Servomotor shaft, 10,000 a year. Positions in mm behind the mounting face; minus is in front.

- Pinion: spline JIS D 2001 24 x 14 x 1.5, from -67 to -36
- Seal sleeve, bore 35: 0 to 11, pressed on
- Bearing, bore 40: 11 to 34
- Shim, bore 40: 34 to 34.5; through it the bearing stands against the brake hub
- Brake hub, bore 42: 34.5 to 82.3, 12 mm key, 41 Nm; shoulder behind it
- Rotor core with end plates, bore 46: 96 to 212, shrunk on; shoulder in front
- Bearing, bore 30: 238 to 257; shoulder in front
- Resolver, bore 17: 267 to 293, 3 mm key in line with the brake's
- Nut M15 x 1, 5 long: from 293
- A 12 mm socket turns the rear end by hand, up to 77 Nm; a cap leaves room up to 309

The pinion brings 108 Nm at peak, 1,050 N across at -51.5 and 350 N rearward.

Everything slides on from one end or the other, so the diameters fall both ways from one collar, 54 mm across, between brake hub and rotor. The collar is the shoulder for both, and a 38 mm step stops the rear bearing.

At peak torque the spline's root, 20.4 mm across, sees 16 × 108,000/(π × 20.4³) = 65 MPa. At the mounting face the side load bends the 23.7 mm neck with 54 Nm, or 41 MPa. 42CrMo4 carries both with room for notches, and its spline can be induction-hardened against wear.

The part is turned from bar, then hobbed between centres, and its seats are ground on the same centres. The neck behind the spline lets the hob run out. Both keyways lie in one line, and the fixture that shrinks the rotor core on takes its angle from them, so the resolver's angle is fixed to the rotor's.

The rear end is milled to a 12 mm hexagon behind the nut's thread. At 77 Nm it sees about 236 MPa.

The model, in build123d:

```python
"""Shaft. z = 0 is the shoulder, flush with the flange face."""

import math
from build123d import *

LEAD_IN = 0.5
DRILL_POINT = 140
SLIP = 0.05  # off the inner piece
CORE_GRIP = 0.06
HUB_GRIP, SLEEVE_GRIP = 0.03, 0.04  # interference of the keyed brake hub and of the seal sleeve
SEAT_K5 = 0.01
SHAFT_OUT, SPLINE_L = 67, 31
SPLINE_D, SPLINE_M, SPLINE_Z, SPLINE_SHIFT, SPLINE_ANGLE = 24, 1.5, 14, 0.8, 20
SHAFT_D, SPLINE_ROOT = SPLINE_D - 0.2 * SPLINE_M, SPLINE_D - 2.4 * SPLINE_M
SPLINE_TOOTH = SPLINE_M * (math.pi / 2 + 2 * SPLINE_SHIFT * math.tan(math.radians(SPLINE_ANGLE))) - SLIP
SPLINE_CHAMFER, HOB_D = 2, 49
FRONT_CENTRE = (4, 8.5, 9)  # DIN 332 centre hole: drill, mouth, depth
REAR_CENTRE = (2.5, 5.3, 6)
SHOULDER_D = 35
FRONT_BEARING, FRONT_BEARING_AT = (40, 90, 23), 11  # 6308
REAR_BEARING, REAR_BEARING_AT = (30, 72, 19), 238  # 6306
FRONT_HUB_END = 36
RETAINER_T = 4
RETAINER_AT = FRONT_BEARING_AT + FRONT_BEARING[2]
CLAMP_GAP = 0.3  # between the front bearing's retainer and the hub of the motor's front shield
BRAKE_L = 28
BRAKE_AT = FRONT_HUB_END + CLAMP_GAP + RETAINER_T
LEAF_T = 0.6
ARMATURE_T = 7
BRAKE_GAP = 0.3
ARMATURE_AT = BRAKE_AT + BRAKE_L
BRAKE_HUB_BORE = 42
BRAKE_FLANGE_T = 6.1
BRAKE_FLANGE_AT = ARMATURE_AT + ARMATURE_T + BRAKE_GAP + LEAF_T
COLLAR_AT, COLLAR_D = BRAKE_FLANGE_AT + BRAKE_FLANGE_T, 54
BRAKE_KEY, BRAKE_KEY_AT = (12, 8, 36, 5), 40  # DIN 6885 A: width, height, length, depth in the shaft
SHEET_T, SHEETS, STACK_AT = 0.5, 212, 101
STACK_L = SHEETS * SHEET_T
STACK_END = STACK_AT + STACK_L
CORE_BORE = 46
PLATE_T = 5
REAR_COLLAR_D, REAR_COLLAR_AT = 38, STACK_END + PLATE_T + 2
RESOLVER_BORE = 17
RESOLVER_L = 26
RESOLVER_AT = 267
RESOLVER_COLLAR_D = 24
RESOLVER_KEY, RESOLVER_KEY_AT = (3, 3, 12, 1.8), RESOLVER_AT + 7  # DIN 6885 A, in line with the brake's key
NUT_THREAD = 15
NUT_AT = RESOLVER_AT + RESOLVER_L
THREAD_RELIEF, THREAD_RELIEF_D, THREAD_END = 2.5, 13.4, NUT_AT + 6  # DIN 76
HEX_FLATS, HEX_D, HEX_L = 12, 13.8, 8  # for the ratchet that turns the axis against the brake when there is no power
SHAFT_END = THREAD_END + HEX_L


def polar(radius, angle):
    return radius * math.cos(math.radians(angle)), radius * math.sin(math.radians(angle))


def lean(depth, angle):
    """How far a drafted or conical face moves over a depth."""
    return depth * math.tan(math.radians(angle))


def half_section(corners):
    """A section to revolve about z. Corners are (radius, z) or (radius, z, fillet)."""
    with BuildSketch(Plane.XZ) as section:
        with BuildLine():
            Polyline([corner[:2] for corner in corners], close=True)
        make_face()
        for radius, z, rounding in (corner for corner in corners if len(corner) == 3):
            fillet(section.vertices().sort_by_distance((radius, z, 0))[0], rounding)
    return section.sketch


def shaft_steps():
    """The shaft's lengths from its tip to its rear end: (diameter, from, to)."""
    stations = [(SHAFT_D, -SHAFT_OUT), (SHOULDER_D + SLEEVE_GRIP, 0), (FRONT_BEARING[0] + SEAT_K5, FRONT_BEARING_AT + 0.5), (BRAKE_HUB_BORE + HUB_GRIP, RETAINER_AT + 1),
                (COLLAR_D, COLLAR_AT), (CORE_BORE + CORE_GRIP, STACK_AT - PLATE_T), (REAR_COLLAR_D, REAR_COLLAR_AT),
                (REAR_BEARING[0] + SEAT_K5, REAR_BEARING_AT), (RESOLVER_COLLAR_D, REAR_BEARING_AT + REAR_BEARING[2] + 1), (RESOLVER_BORE - SEAT_K5, RESOLVER_AT),
                (THREAD_RELIEF_D, NUT_AT - THREAD_RELIEF), (NUT_THREAD, NUT_AT), (HEX_D, THREAD_END), (0, SHAFT_END)]
    return [(d, z0, z1) for (d, z0), (_, z1) in zip(stations, stations[1:])]


def shaft_profile(stock=None):
    """The turned outline, with a lead-in at every outer corner. stock: what is left for grinding, by diameter."""
    steps, corners = shaft_steps(), []
    for k, (d, z0, z1) in enumerate(steps):
        before, after = steps[k - 1][0] if k else 0, steps[k + 1][0] if k + 1 < len(steps) else 0
        extra = (stock or {}).get(d, 0)
        r, edge = d / 2 + extra, (SPLINE_CHAMFER if k == 0 else 0.6 if d == NUT_THREAD else 0.3 if 0 < d - before < 3 else LEAD_IN) + extra
        corners += [(r - edge, z0), (r, z0 + edge)] if before < d else [(r, z0)]
        corners += [(r, z1 - edge), (r - edge, z1)] if after < d else [(r, z1)]
    return [corner for corner, before in zip(corners, [(0, 0), *corners]) if math.dist(corner, before) > 0.01]


def flank(radius, side):
    """A point of the involute on one side of the tooth space that lies along +x; it is radial under the base circle."""
    pitch_r, alpha = SPLINE_M * SPLINE_Z / 2, math.radians(SPLINE_ANGLE)
    angle = math.acos(min(pitch_r * math.cos(alpha) / radius, 1))
    half = math.pi / SPLINE_Z - SPLINE_TOOTH / 2 / pitch_r - (math.tan(alpha) - alpha) + math.tan(angle) - angle
    return polar(radius, side * math.degrees(half))


def spline_gap():
    radii = (SPLINE_ROOT / 2, (SPLINE_ROOT + SHAFT_D) / 4, SHAFT_D / 2 + 0.2)
    with BuildSketch() as gap:
        with BuildLine():
            for side in (1, -1):
                ThreePointArc(*[flank(radius, side) for radius in radii])
            ThreePointArc(flank(radii[0], 1), (radii[0], 0), flank(radii[0], -1))
            Line(flank(radii[2], 1), flank(radii[2], -1))
        make_face()
    return gap.sketch


def spline_groove():
    """A tooth space from the tip to where the hob runs out of the neck."""
    end = SPLINE_L - SHAFT_OUT
    with BuildPart() as groove:
        gap = Plane.XY.offset(end) * spline_gap()
        extrude(gap, SPLINE_L + 1, dir=(0, 0, -1))
        revolve(gap, Axis(((SPLINE_ROOT + HOB_D) / 2, 0, end), (0, 1, 0)), 30)
    return groove.part


def centre_profile(centre, face, way):
    """A centre hole that goes in from z = face, from the axis to its mouth."""
    pilot, mouth, depth = centre[0] / 2, centre[1] / 2, centre[2]
    return [(r, face + way * z) for r, z in ((0, depth + lean(pilot, 90 - DRILL_POINT / 2)), (pilot, depth), (pilot, lean(mouth - pilot, 60)), (mouth, 0))]


with BuildPart() as shaft:
    revolve(half_section([*centre_profile(FRONT_CENTRE, -SHAFT_OUT, 1), *shaft_profile(), *centre_profile(REAR_CENTRE, SHAFT_END, -1)[::-1]]), Axis.Z)
    with PolarLocations(0, SPLINE_Z):
        add(spline_groove(), mode=Mode.SUBTRACT)
    for (width, _, length, depth), at, d in ((BRAKE_KEY, BRAKE_KEY_AT, BRAKE_HUB_BORE), (RESOLVER_KEY, RESOLVER_KEY_AT, RESOLVER_BORE)):
        with BuildSketch(Plane.YZ.offset(d / 2 - depth)):
            with Locations((0, at + length / 2)):
                SlotOverall(length, width, rotation=90)
        extrude(amount=2 * depth, mode=Mode.SUBTRACT)
    with BuildSketch(Plane.XY.offset(THREAD_END)):
        Circle(NUT_THREAD / 2)
        RegularPolygon(HEX_FLATS / 2, 6, major_radius=False, mode=Mode.SUBTRACT)
    extrude(amount=HEX_L, mode=Mode.SUBTRACT)

result = shaft.part
```
